When someone sits on the front of a robot's plastic hood, two supports must take the weight down to the deck; design one of them. The deck is 8 mm aluminium plate with a 9 mm hole, through which an M8 × 25 screw comes from below. On top goes a bought swivel foot with a rubber pad, which lies against the hood's inside at a slope of 16 degrees. The centre of the foot's ball has to stand 151.4 mm above the deck, adjustable by about 5 mm either way to suit each hood. The foot's neck ends 14 mm below that centre, followed by an M8 stud 30 mm long with a 6.8 mm locknut. If the person sits to one side, a single support carries 1,000 N. Dry indoor use, 1,000 a year.

A straight push of 1,000 N asks for little more than a plain column. I saw it from 20 mm bar in 6061-T6, face both ends and tap them; the stress is about 4 MPa at the tapped ends. The diameter comes from the ends: it leaves 6 mm of metal round an M8 thread and a broad foot round the deck's 9 mm hole.

The slope would push the post sideways if the pad slid, but rubber needs a friction of only 0.29 to stay put.

The length of 125 mm follows from the foot. Its neck ends 137.4 mm above the deck; with the locknut on the post, 5.6 mm is left for screwing it down. At the nominal height the stud is 17.6 mm deep in the post, so it can also come up 5 mm and keep over 12 mm of thread. Both ends are threaded 24 mm deep, which takes the stud at its lowest and the 17 mm of the deck screw.

The part in FreeCAD (millimetres):

```python
"""Hood post. Stands on the deck. The swivel foot in its top is set to the hood's height and locked with a nut."""

import FreeCAD as App
import Part
from FreeCAD import Vector

PITCH = {3: 0.5, 4: 0.7, 5: 0.8, 6: 1, 8: 1.25, 10: 1.5}  # ISO 261 coarse
LEAD_IN = 0.5
HOOD_POST_D = 20
HOOD_POST_L = 125
HOOD_POST_THREAD = 24


def drill(shape, places, d, depth):
    """Holes that run from each place along its -z, as a screw's shank does."""
    for place in places:
        hole = Part.makeCylinder(d / 2, depth, Vector(0, 0, -depth))
        shape = shape.cut(hole.transformed(place.toMatrix()))
    return shape


def tap_blind(shape, place, size, depth):
    """A thread, with its core hole three pitches deeper."""
    shape = drill(shape, [place], size, depth)
    return drill(shape, [place], round(size - PITCH[size] + 0.01, 1), depth + 3 * PITCH[size])


FLIP = App.Placement(Vector(0, 0, 0), App.Rotation(Vector(1, 0, 0), 180))

post = Part.makeCylinder(HOOD_POST_D / 2, HOOD_POST_L)
post = post.makeChamfer(LEAD_IN, [e for e in post.Edges if isinstance(e.Curve, Part.Circle)])
for place in (App.Placement(Vector(0, 0, HOOD_POST_L), App.Rotation()), FLIP):
    post = tap_blind(post, place, 8, HOOD_POST_THREAD)

result = post
Part.show(result)
```
